The top of a cross-shaped, welded robot body must carry 100 kg and still open for service. From its centre, the 3 mm walls below have outer faces at x ±231 and y ±160, and at x ±150 and y ±276 for the side compartments, with 7 mm outside corners. Two load rails are screwed down with M6 at x -123, 0 and 123, y ±244; the screw tips reach 13 mm below the top face. One lid of 282 x 442 mm lies in the middle, with M4 screws at (±133.5, ±61), (±133.5, ±182) and (±61, ±213). Four lids of 74 x 152 mm are centred at (±182, ±78), with screws 29 and 68 mm from their centres. A plate of 220 x 280 mm must pass through the middle. All joints must keep out rain; 40 are made a year.

The deck ties all walls together and is also the seat for the lids and rails. A 6 mm plate of 5052, laser-cut and welded on, does all of this in one piece.

Its outline is flush with the walls, with 7 mm corners to match their bends. The upper outer edge is rounded to 4 mm.

The openings are 250 x 410 mm and 42 x 120 mm. That leaves each lid a 16 mm land for a gasket, and lets the plate through. At least 36 mm of metal remains between neighbouring openings.

Six millimetres allow the 28 lid screws to be tapped straight into the deck, with one and a half diameters of M4 thread. The six rail holes are 8.7 mm, for closed M6 nuts pressed in from below: the rail screws get steel threads, and water that runs down them goes no further. The rails stand close to the outer walls, which take their load down.

CAD program (FreeCAD, mm):

```python
"""Deck."""

import math
import FreeCAD as App
import Part
from FreeCAD import Vector

SHEET, PLATE, BEND_R = 3, 6, 4
CORNER_R = BEND_R + SHEET
FLOOR_Z, DECK_Z = 150, 428
CEILING_Z = DECK_Z - PLATE
END_X, WAIST_Y, SIDE_Y = 231, 160, 276
SIDE_FOOT, SLOPE = 102, 10  # a side compartment's half length at the floor; the lean of its end walls
DECK_EDGE_R, DECK_NOOK_R = 4, 4
CLINCH_HOLE = {4: 5.4, 5: 6.4, 6: 8.7}
LID_LAP = 16
OPENING_R = 5
CENTRE_LID, SMALL_LID = (282, 442), (74, 152)
SMALL_LID_X, SMALL_LID_Y = 182, 78
CENTRE_SCREWS = [(a * x, b * y) for x, y in ((133.5, 61), (133.5, 182), (61, 213)) for a in (-1, 1) for b in (-1, 1)]
SMALL_SCREWS = [(a * 29, b * 68) for a in (-1, 1) for b in (-1, 1)]
RAIL_Y = 244
RAIL_SCREW_X = (-123, 0, 123)
CORNERS = {"front left": (-1, -1), "front right": (-1, 1), "rear left": (1, -1), "rear right": (1, 1)}
QUADRANTS = list(CORNERS.values())
SIDES = (-1, 1)


def side_half(z):
    """Half the length of a side compartment at that height."""
    return SIDE_FOOT + (z - FLOOR_Z) * math.tan(math.radians(SLOPE))


LID_SCREWS = CENTRE_SCREWS + [(sx * SMALL_LID_X + x, sy * SMALL_LID_Y + y) for sx, sy in QUADRANTS for x, y in SMALL_SCREWS]
RAIL_SCREWS = [(x, sy * RAIL_Y) for sy in SIDES for x in RAIL_SCREW_X]


def upright_edges(shape):
    """The vertical edges of a plate that stands on z = 0."""
    return [e for e in shape.Edges if abs(e.CenterOfMass.z - PLATE / 2) < 0.01]


def cross(half, corner, nook):
    """The body's plan, as a plate."""
    points = [
        (END_X, -WAIST_Y), (END_X, WAIST_Y), (half, WAIST_Y), (half, SIDE_Y),
        (-half, SIDE_Y), (-half, WAIST_Y), (-END_X, WAIST_Y), (-END_X, -WAIST_Y),
        (-half, -WAIST_Y), (-half, -SIDE_Y), (half, -SIDE_Y), (half, -WAIST_Y),
    ]
    outline = Part.makePolygon([Vector(x, y, 0) for x, y in points + points[:1]])
    plate = Part.Face(outline).extrude(Vector(0, 0, PLATE))
    plate = plate.makeFillet(nook, [e for e in upright_edges(plate)
                                    if abs(e.CenterOfMass.x) < half + 1 and abs(e.CenterOfMass.y) < WAIST_Y + 1])
    return plate.makeFillet(corner, [e for e in upright_edges(plate)
                                     if abs(e.CenterOfMass.x) > END_X - 1 or abs(e.CenterOfMass.y) > SIDE_Y - 1])


def opening(lid, x, y):
    """The opening under a lid centred on x, y."""
    length, width = (size - 2 * LID_LAP for size in lid)
    box = Part.makeBox(length, width, PLATE, Vector(x - length / 2, y - width / 2, 0))
    return box.makeFillet(OPENING_R, upright_edges(box))


deck = cross(side_half(CEILING_Z), CORNER_R, DECK_NOOK_R)
deck = deck.makeFillet(DECK_EDGE_R, [e for e in deck.Edges if e.CenterOfMass.z > PLATE - 0.01])

# the openings under the lids
cuts = [opening(CENTRE_LID, 0, 0)]
cuts += [opening(SMALL_LID, sx * SMALL_LID_X, sy * SMALL_LID_Y) for sx, sy in QUADRANTS]
for spots, d in ((LID_SCREWS, 4), (RAIL_SCREWS, CLINCH_HOLE[6])):
    cuts += [Part.makeCylinder(d / 2, PLATE + 2, Vector(x, y, -1)) for x, y in spots]

result = deck.cut(cuts)
Part.show(result)
```
